Design the bracket that carries a robot wrist's yaw drive between two fork cheeks. Origin on the pitch axis, which is y; x forward, z up.
- Cheeks: inner faces at y = -25.5 and 24.5. Each has three M3 holes at x = 34.25, z = 31, 38.5 and 46, and 3 mm dowel holes at z = 25 and 52.
- Yaw drive: 57 mm diameter, axis upright at x = 68, standing on the plane z = 40. Its face has a 41.95 mm pilot, 1.5 high, and six M3 threads on a 50 mm circle, the first 40° from x toward y; the output points down.
- The part that the drive turns has its top at z = 36.5.
- At full pitch the forearm's end fills x up to 29. Below z = 20 the roll drive sweeps past.
- Load: 7 N m about the pitch axis at most, the pitch drive's peak.
- 200 a year, and light, as it sits far out on the arm.

Between the forearm's end at x = 29 and the yaw drive's side at 39.5 there are 10.5 mm. The bracket's upright part is 9.5 mm thick and keeps 0.5 mm from each.

It is not a solid block. A rib 7 mm high runs across between the cheeks, with four ears, 9 mm wide, at its ends. The ears spread the dowels 27 mm apart, which holds the cheeks square, and hold the upper and lower M3 holes, 7.3 mm deep; the middle ones lie in the rib. The space between them is milled away.

From the rib a 3 mm ring reaches forward round the drive's pilot. It lies just under the drive's face, and 0.5 mm remains above the turning part. Where it leaves the rib it is 50 mm wide, so the whole 7 N m would give 7,000 / (50 x 3² / 6) = 93 MPa, well within 6061-T6; further out the drive's own face backs the ring. One milled piece avoids a joint at exactly that place. It is cut from above and below, then tapped and reamed from both sides.

The model, in FreeCAD:

```python
"""Wrist bracket. A rib with four ears between the wrist cheeks, with a ring that carries the yaw module."""

import FreeCAD as App
import Part
from FreeCAD import Vector
from math import acos, atan2, cos, hypot, radians, sin

J5_X = 68
STOP_AT = 330
CLEAR = {3: 3.4}  # clearance holes
PITCH = {3: 0.5}
TIGHT = 0.02
LENGTH = 46
PILOT_D = 42
FIX_PCD = 50
HUB_UP = 3.5
DOWEL_D = 3
DOWEL_L = 8
DOWEL_OUT = 3
RING_T = 3
GAP = 0.5
BARREL_R = 29
FRONT_Y = -22  # front face of a module that lies across its link
DRIVE_Y = FRONT_Y - HUB_UP  # inner faces of the fork round it
IDLE_Y = FRONT_Y + LENGTH + GAP
YOKE_X = (29.5, 39)
YOKE_Z = (22, 55)
YOKE_SCREWS = (31, 38.5, 46)
J5_Z = 40
YOKE_DOWELS = (25, 52)
YAW_CLOCKING = 50
YOKE_MID = sum(YOKE_X) / 2
YOKE_EAR = 9
YOKE_RIB = 7
UP = Vector(0, 0, 1)
DOWN = Vector(0, 0, -1)


def ring_of(pcd, count=6, start=30):
    return [(pcd / 2 * cos(a), pcd / 2 * sin(a)) for a in (radians(start + 360 * k / count) for k in range(count))]


def bored(places, d, depth):
    """Each place is a hole's mouth and the direction in which it goes in."""
    return [Part.makeCylinder(d / 2, depth, point, way) for point, way in places]


def reamed(places, d, depth):
    """A blind hole for a pin; it ends in the drill's point."""
    points = [Part.makeCone(d / 2 - 0.1, 0, 0.18 * (d - 0.2), point + way * depth, way) for point, way in places]
    return bored(places, d, depth) + points


def dowel_seats(places, out=DOWEL_OUT, d=DOWEL_D, length=DOWEL_L):
    """For dowels that are pressed in until they stand so far out."""
    return reamed(places, d - TIGHT, length - out + GAP)


def tapped(places, d, depth):
    """A blind thread, with its core hole two pitches deeper."""
    return bored(places, d, depth) + bored(places, d - PITCH[d], depth + 2 * PITCH[d])


def sunk(places, d, depth):
    """A hole for an ISO 10642 screw."""
    heads = [Part.makeCone(1.12 * d, d / 2, 0.62 * d, point, way) for point, way in places]
    return bored(places, CLEAR[d], depth) + heads


def block(x, y, z):
    return Part.makeBox(x[1] - x[0], y[1] - y[0], z[1] - z[0], Vector(x[0], y[0], z[0]))


def lobe(centre, radius, corners, z):
    """A circle joined by its tangents to corners (x, y) on its left that run anticlockwise."""
    def touch(corner, way):
        dx, dy = corner[0] - centre[0], corner[1] - centre[1]
        angle = atan2(dy, dx) + way * acos(radius / hypot(dx, dy))
        return Vector(centre[0] + radius * cos(angle), centre[1] + radius * sin(angle), z)

    first, last = touch(corners[0], -1), touch(corners[-1], 1)
    sides = Part.makePolygon([first] + [Vector(x, y, z) for x, y in corners] + [last])
    arc = Part.Arc(last, Vector(centre[0] + radius, centre[1], z), first).toShape()
    return Part.Face(Part.Wire(sides.Edges + [arc]))


def module_holes(face):
    """What a ring needs to carry a module, whose front face is that placement's xy plane."""
    screws = [(face.multVec(Vector(x, y, RING_T)), UP) for x, y in ring_of(FIX_PCD, 6, STOP_AT)]
    return sunk(screws, 3, RING_T) + bored([(face.Base, DOWN)], PILOT_D, RING_T)


def from_sides(heights):
    """Places on both outer faces of the yoke, for holes that go inwards."""
    return ([(Vector(YOKE_MID, sides[0], z), Vector(0, 1, 0)) for z in heights]
            + [(Vector(YOKE_MID, sides[1], z), Vector(0, -1, 0)) for z in heights])


# the yaw module's front face, in the bracket's frame; it looks down
J5_SEAT = App.Placement(Vector(J5_X, 0, J5_Z),
                        App.Rotation(Vector(0, 1, 0), 180) * App.Rotation(Vector(0, 0, 1), YAW_CLOCKING))

sides = DRIVE_Y, IDLE_Y
part = block(YOKE_X, sides, YOKE_Z)
for z in ((YOKE_Z[0], J5_Z - YOKE_RIB), (J5_Z, YOKE_Z[1])):
    part = part.cut(block(YOKE_X, (sides[0] + YOKE_EAR, sides[1] - YOKE_EAR), z))
ring = lobe((J5_X, 0), BARREL_R, [(YOKE_X[1], sides[1]), (YOKE_X[1], sides[0])], J5_Z - RING_T)
part = part.fuse(ring.extrude(Vector(0, 0, RING_T))).removeSplitter()

holes = module_holes(J5_SEAT)
holes += tapped(from_sides(YOKE_SCREWS), 3, 6.3)
holes += dowel_seats(from_sides(YOKE_DOWELS))
for hole in holes:
    part = part.cut(hole)

result = part.removeSplitter()
Part.show(result)
```
